This piece joins the back frame of a load-carrying exoskeleton to its two legs; 20 are needed a year. Measure from the frame's flat rear face, the middle plane and the height of the leg pivots. The frame offers four M8 clearance holes, 24 mm each side, 42 and 66 mm up. Each leg's beam, 40 mm wide with a 1.5 mm bush flange on each side, swings 16° both ways on a 20 mm fore-and-aft pin, 55 mm from the middle; the beam's centre is 43 mm behind the face. A 10 mm stop dowel passes through each beam 32 mm outboard of its pin. A spring holder hangs below on two M6 screws, in the middle plane, 19 and 67 mm behind the face; its top is 20 mm below the pivots. A rear cover needs an M4 screw 73.5 mm out on each side, at the height of the pivots, and rests on the block 76 mm behind the face. From 20 mm behind the face, an accumulator hangs down to 23 mm above the pivots. In single stance one pin takes 600 N down, 1.2 kN sideways and about 70 N m fore and aft. It works outdoors.

Each pin needs support on both sides of its beam, so the block is a pair of forks. Their slots are 43.3 mm wide: beam, two flanges and 0.15 mm of play at each. The ears are 21 mm thick in front and 11 mm behind, with centres 60 mm apart, so 70 N m puts about 1.2 kN on each, and the sideways push about half as much. The same ears hold the stop dowels.

The accumulator rules out a tall block. Only a 12 mm riser against the frame goes up to the four M8 threads; the rest stops 20 mm above the pivots. A 20 mm rib joins the ears in the middle, and the spring holder's M6 threads lie at its two ends.

I mill it from 7075-T6, because 20 a year don't pay for a forging die. The slots have 6.5 mm corners for a 12 mm cutter. A pocket 15 mm deep in the front face and a 24 mm hole in the riser save weight. It is tumbled and anodised.

CAD program (FreeCAD, mm):

```python
"""Pelvis block. x points backward and z up, from the middle of the wearer's hip axis: the frame's rear face is at x = 215, and the leg pivots are at z = 26."""

import math
import FreeCAD as App
import Part
from FreeCAD import Vector

SWAY_X, SWAY_Y, SWAY_Z = 258, 55, 26  # abduction pin, from the middle of the hip axis
LEAD, END_PLAY = 0.5, 0.15  # lead-in chamfer of bores and shafts; play at each flange of a fork
DOWEL_FIT = 0.02
PITCH = {2.5: 0.45, 3: 0.5, 4: 0.7, 5: 0.8, 6: 1, 8: 1.25}
X = Vector(1, 0, 0)
Z = Vector(0, 0, 1)
SIDES = (-1, 1)


def polar(radius, degrees, about=(0, 0)):
    return about[0] + radius * math.cos(math.radians(degrees)), about[1] + radius * math.sin(math.radians(degrees))


def heading(a, b):
    return math.degrees(math.atan2(b[1] - a[1], b[0] - a[0]))


BACK_X = 215
TONGUE_HALF = 38
PELVIS_BOLTS, TONGUE_HOLE = [(s * 24, z) for s in SIDES for z in (68, 92)], (80, 24)  # and the height and diameter of the hole between them
BEAM_W = 40
BEAM_HUB = 20
SWAY_PIN = 20
SWAY_FLANGE = 1.5
SWAY_STOP, SWAY_STOP_D, PELVIS_X, PELVIS_RIB, RISER_T = 32, 10, 291, 10, 12
SEAT_BOLT = 24
PELVIS_COVER_Y = 73.5
PELVIS_POCKET = (38, 12, 15)


def chain(runs):
    """A face bounded by runs, (corner,) or (start, middle, end), and by straight lines between them."""
    edges = []
    for run, after in zip(runs, runs[1:] + runs[:1]):
        if len(run) == 3:
            edges.append(Part.Arc(*[Vector(x, y, 0) for x, y in run]).toShape())
        if math.dist(run[-1], after[0]) > 1e-6:
            edges.append(Part.LineSegment(Vector(*run[-1], 0), Vector(*after[0], 0)).toShape())
    return Part.Face(Part.Wire(edges))


def corner_runs(corners):
    runs = []
    for before, (x, y, *radius), after in zip(corners[-1:] + corners[:-1], corners, corners[1:] + corners[:1]):
        if not any(radius):
            runs.append([(x, y)])
            continue
        way, r = heading(before, (x, y)), radius[0]
        turn = (heading((x, y), after) - way + 180) % 360 - 180
        side = math.copysign(90, turn)
        centre = polar(r, way + side, polar(-r * math.tan(math.radians(abs(turn) / 2)), way, (x, y)))
        runs.append([polar(r, way - side + turn * k / 2, centre) for k in range(3)])
    return runs


def outline(corners):
    """A polygon of (x, y) or (x, y, corner radius)."""
    return chain(corner_runs(list(corners)))


def belt_runs(wheels):
    ways = [heading(a, b) - math.degrees(math.asin((b[2] - a[2]) / math.dist(a[:2], b[:2]))) for a, b in zip(wheels, wheels[1:] + wheels[:1])]
    runs = []
    for (x, y, r), come, go in zip(wheels, ways[-1:] + ways[:-1], ways):
        turn = (go - come) % 360 if r > 0 else -((come - go) % 360)
        runs.append([polar(r, come - 90 + turn * k / 2, (x, y)) for k in range(3 if r else 1)])
    return runs


def belt(wheels):
    """The outline that runs anticlockwise round circles (x, y, radius); a negative radius is a hollow, 0 a corner."""
    return chain(belt_runs(list(wheels)))


def rectangle(x0, x1, y0, y1, r=0):
    return outline([(x0, y0, r), (x1, y0, r), (x1, y1, r), (x0, y1, r)])


def along_x(face, x0, x1):
    """Extrudes a face in (y, z)."""
    face.Placement = App.Placement(X * x0, App.Rotation(Vector(1, 1, 1), 120))
    return face.extrude(X * (x1 - x0))


def along_z(face, z0, z1):
    """Extrudes a face in (x, y)."""
    return face.translated(Z * z0).extrude(Z * (z1 - z0))


def drill(points, way, d, depth):
    """Holes into a face that looks that way."""
    return [Part.makeCylinder(d / 2, depth, p, -way) for p in points]


def sink(points, way, d, across):
    """90 degree countersinks."""
    return [Part.makeCone(across / 2, d / 2, (across - d) / 2, p, -way) for p in points]


def seat(points, way, d, depth):
    """H7 through bores with their lead-in."""
    ends = [p - way * depth for p in points]
    return drill(points, way, d, depth) + sink(points, way, d, d + 2 * LEAD) + sink(ends, -way, d, d + 2 * LEAD)


def tap(points, way, d, depth):
    """Blind threads, drilled three pitches deeper."""
    pitch = PITCH[d]
    return drill(points, way, d, depth) + drill(points, way, round(d - pitch, 2), depth + 3 * pitch)


ears = [(-SWAY_Y - SWAY_STOP, SWAY_Z, 11), (-SWAY_Y, SWAY_Z, BEAM_HUB), (SWAY_Y, SWAY_Z, BEAM_HUB), (SWAY_Y + SWAY_STOP, SWAY_Z, 11), (SWAY_Y, SWAY_Z, BEAM_HUB), (-SWAY_Y, SWAY_Z, BEAM_HUB)]
top, half, gap = SWAY_Z + BEAM_HUB, TONGUE_HALF - 2, BEAM_W / 2 + SWAY_FLANGE + END_PLAY
wide, high, deep = PELVIS_POCKET

part = along_x(belt(ears), BACK_X, PELVIS_X)
riser = along_x(outline([(-SWAY_Y, SWAY_Z), (SWAY_Y, SWAY_Z), (SWAY_Y, top), (half, top, 10), (half, 103, 11), (-half, 103, 11), (-half, top, 10), (-SWAY_Y, top)]), BACK_X, BACK_X + RISER_T)
part = part.fuse(riser).removeSplitter()

cuts = [along_z(rectangle(SWAY_X - gap, SWAY_X + gap, *sorted((s * PELVIS_RIB, s * 120)), 6.5), 0, top + 1) for s in SIDES]
cuts += seat([Vector(PELVIS_X, s * SWAY_Y, SWAY_Z) for s in SIDES], X, SWAY_PIN, PELVIS_X - BACK_X)
cuts += seat([Vector(PELVIS_X, s * (SWAY_Y + SWAY_STOP), SWAY_Z) for s in SIDES], X, SWAY_STOP_D - DOWEL_FIT, PELVIS_X - BACK_X)
cuts += drill([Vector(BACK_X, y, z) for y, z in PELVIS_BOLTS], -X, 8, RISER_T)
cuts += drill([Vector(PELVIS_X, s * PELVIS_COVER_Y, SWAY_Z) for s in SIDES], X, 4, PELVIS_X - SWAY_X - gap)
cuts.append(along_x(rectangle(-wide, wide, SWAY_Z - high, SWAY_Z + high, 7), BACK_X, BACK_X + deep))
cuts += drill([Vector(BACK_X, 0, TONGUE_HOLE[0])], -X, TONGUE_HOLE[1], RISER_T)
cuts += tap([Vector(SWAY_X + s * SEAT_BOLT, 0, SWAY_Z - BEAM_HUB) for s in SIDES], -Z, 6, 12)
for tool in cuts:
    part = part.cut(tool)

result = part.removeSplitter()
Part.show(result)
```
